Mains power enters our hoist frame through a window in a steel post, and this part closes the window and carries the connections. Take the window's centre as datum. The opening is 40 mm wide and 110 high, in a post face 70 mm wide whose corners are rounded at 6 mm. M5 threads lie flush in the face, 65 mm above and below the centre.

It must hold three things:
- a mains inlet with M20 thread, a 25 mm flange in front and a nut 24 mm across flats behind;
- a fuse holder with M12 thread, a 15 mm collar and a nut 15 mm across flats;
- an M4 earth screw with its nuts.

All of it is wired on the bench before fitting. Somebody will tug the plug out at up to 100 N. The part has to be reliably earthed. Indoor use, 20 a year.

Everything behind the part has to pass through a 40 × 110 mm window, so the two connectors go on the centre line, 35 mm above and below the middle. The inlet's nut then reaches 49 mm from the centre, inside the window's 55. The earth screw takes the space between them.

I cut it by laser from 3 mm S235: 56 × 150 mm with 6 mm corners. That covers the window by 8 mm at each side and 20 at each end, and stays on the flat of the post. Holes are 20.5, 12.5 and 4.5 mm, with two of 5.5 for the fixing screws.

A 100 N tug at the inlet bends the plate by 2.3 N m. Across the 20.5 mm hole that is about 43 MPa.

The plate is powder-coated, and the coat insulates. The spot behind the earth screw is therefore left uncoated, and a toothed washer bites the bare steel there.

The part in build123d (millimetres):

```python
"""Inlet plate."""

from build123d import *

PLATE_W = 56
PLATE_H = 150
PLATE_T = 3
PLATE_SCREW = 65
PLATE_PORT = 35


def post_plate(*ports):
    """Each port is a hole's height and diameter."""
    with BuildPart() as part:
        with BuildSketch():
            RectangleRounded(PLATE_W, PLATE_H, 6)
            for y, d in (*ports, (PLATE_SCREW, 5.5), (-PLATE_SCREW, 5.5)):
                with Locations((0, y)):
                    Circle(d / 2, mode=Mode.SUBTRACT)
        extrude(amount=PLATE_T)
    return part.part


result = post_plate((PLATE_PORT, 12.5), (0, 4.5), (-PLATE_PORT, 20.5))
```
